- Holds depth cameras in the sensor head of a robot, one bracket facing forward and one to the rear. 200 a year.
- Datum: the head's axis, and the underside of a split frame above. Its two halves leave a 40 mm gap over the axis and should be tied together. M3 threads: x = ±48, 31 mm out from the axis.
- Camera: 124 × 29 × 26 deep, 115 g, M4 threads in its back at ±47.5, 4 mm lead from the back.
- Level camera, in front only: back face 48 mm out, centre 14 mm down.
- Floor camera, on both: looks 60° below level, its face centred 90 mm out and 97 mm down.
- At the rear, a switch lead passes where the level camera's lead would.
- The cameras' aim may not drift with time or warmth.
- Closed head, indoors.

Both cameras have their threads in the back, so each needs only a flat face behind it. One strip of sheet gives both: a top flange under the frame, a vertical web behind the level camera, and a lower leg behind the tilted one. Two bends do it, 90° at the top and 120° at the bottom.

I use 3 mm aluminium, laser-cut. It doesn't creep, as a printed plastic bracket could, and the angle between the cameras is set once, in the press brake. The inner bend radius equals the thickness.

The strip is 112 mm wide. That leaves 8.5 mm beyond the camera screws, and lets the flange bridge the gap in the frame and tie its halves together. Three 12 mm holes pass the leads. The lower one in the web can take a rubber grommet, and so can the upper one at the rear. In front, a grommet's rim would hold the level camera off its seat, so there the upper hole is only deburred. So is the hole in the lower leg, front and rear, for the floor camera's back covers it.

The cameras are alike, so the holes behind them both lie 4 mm below the camera's centre. The 4 mm lead passes both if it leaves the camera 0 to 8 mm below its centre; with one hole 6 mm below and the other 2 mm, only 2 to 6 mm would do. The brief doesn't say where the lead leaves, so I need the camera's drawing before the sheet is cut. If it leaves elsewhere, both holes must be moved to it first. The upper one can't rise any further, though: its edge is 6 mm, twice the thickness, from the top bend, and any nearer the bend would pull it out of round. If it must go higher, it is drilled after bending.

Front and rear brackets are the same. At the rear the web carries no camera, and its upper hole passes the switch's lead.

The model, in FreeCAD:

```python
"""Camera bracket, in its place on the robot: the head's axis is x = y = 0, the front is toward -y, and the frame's underside is at z = 1579."""

import math

import FreeCAD as App
import Part
from FreeCAD import Vector

CLEAR = {3: 3.4, 4: 4.5, 5: 5.5, 6: 6.6, 8: 9, 10: 11}
WINDOW_Z = 1565
CAMERA = (124, 29, 26)
CAMERA_SCREW_X = 47.5
LOOK_DOWN = 60
DOWN_CAMERA = (-90, 1482)
FRAME_T = 3
FRAME_TOP = 1582
WEB_Y = -48
CAMERA_BRACKET_SCREWS, LEAD_DROP = [(s * 48, -31) for s in (-1, 1)], 4  # both cameras' lead holes lie that far below their centres


def on(way, at, points):
    """Places on the face that looks that way; each point gives the two other coordinates."""
    k = "XYZ".index(way[1])
    out = [(1 if way[0] == "+" else -1) * (i == k) for i in range(3)]
    turn = App.Rotation(Vector(0, 0, 1), Vector(*out))
    return [App.Placement(Vector(*p[:k], at, *p[k:]), turn) for p in points]


def each(frames, places):
    return [frame * place for frame in frames for place in places]


def drill(shape, places, d, depth):
    """Takes out round holes through a wall as thick as the depth."""
    tool = Part.makeCylinder(d / 2, depth + 2, Vector(0, 0, -depth - 1))
    return shape.cut([tool.transformed(place.toMatrix()) for place in places])


def strip(points, t, width):
    """Sheet bent along a middle line, with an inner radius of its thickness."""
    radius = 1.5 * t
    line = [Vector(-width / 2, y, z) for y, z in points]
    normals = [Vector(1, 0, 0).cross((b - a).normalize()) for a, b in zip(line, line[1:])]
    sides, starts, ends = [], [], []
    for offset in (-t / 2, t / 2):
        start = line[0] + normals[0] * offset
        end = line[-1] + normals[-1] * offset
        starts.append(start)
        ends.append(end)
        side = []
        for corner, n1, n2 in zip(line[1:-1], normals, normals[1:]):
            middle = (n1 + n2).normalize()
            r = math.copysign(radius, n1.cross(n2).x)
            centre = corner + middle * (r / middle.dot(n1))
            p1, p2, p3 = [centre + n * (offset - r) for n in (n1, middle, n2)]
            side += [Part.LineSegment(start, p1).toShape(), Part.Arc(p1, p2, p3).toShape()]
            start = p3
        side.append(Part.LineSegment(start, end).toShape())
        sides.append(side)
    end_edge = Part.LineSegment(ends[0], ends[1]).toShape()
    start_edge = Part.LineSegment(starts[1], starts[0]).toShape()
    section = Part.Face(Part.Wire(sides[0] + [end_edge] + sides[1][::-1] + [start_edge]))
    return section.extrude(Vector(width, 0, 0))


LEVEL_CAMERA = App.Placement(Vector(0, WEB_Y - CAMERA[2], WINDOW_Z), App.Rotation(Vector(1, 0, 0), 90))
TILTED_CAMERA = App.Placement(Vector(0, *DOWN_CAMERA), App.Rotation(Vector(1, 0, 0), 90 + LOOK_DOWN))


def camera_screws(camera, behind=0):
    return each([camera], on("-Z", -CAMERA[2] - behind, [(-CAMERA_SCREW_X, 0), (CAMERA_SCREW_X, 0)]))


def camera_bracket_line():
    """Under the frame, down behind the level camera, and out behind the tilted one."""
    tip = TILTED_CAMERA.multVec(Vector(0, 13, -CAMERA[2] - FRAME_T / 2))
    web, top = WEB_Y + FRAME_T / 2, FRAME_TOP - 1.5 * FRAME_T
    return [(tip.y, tip.z), (web, tip.z - (web - tip.y) / math.tan(math.radians(LOOK_DOWN))), (web, top), (-22, top)]


def make_camera_bracket():
    bracket = strip(camera_bracket_line(), FRAME_T, 2 * CAMERA_SCREW_X + 17)
    bracket = drill(bracket, camera_screws(LEVEL_CAMERA, FRAME_T) + camera_screws(TILTED_CAMERA, FRAME_T), CLEAR[4], FRAME_T)
    bracket = drill(bracket, on("+Z", FRAME_TOP - FRAME_T, CAMERA_BRACKET_SCREWS), CLEAR[3], FRAME_T)
    leads = each([LEVEL_CAMERA, TILTED_CAMERA], on("-Z", -CAMERA[2] - FRAME_T, [(0, -LEAD_DROP)]))
    return drill(bracket, on("-Y", WEB_Y, [(0, WINDOW_Z - 32)]) + leads, 12, FRAME_T)


result = make_camera_bracket()
Part.show(result)
```
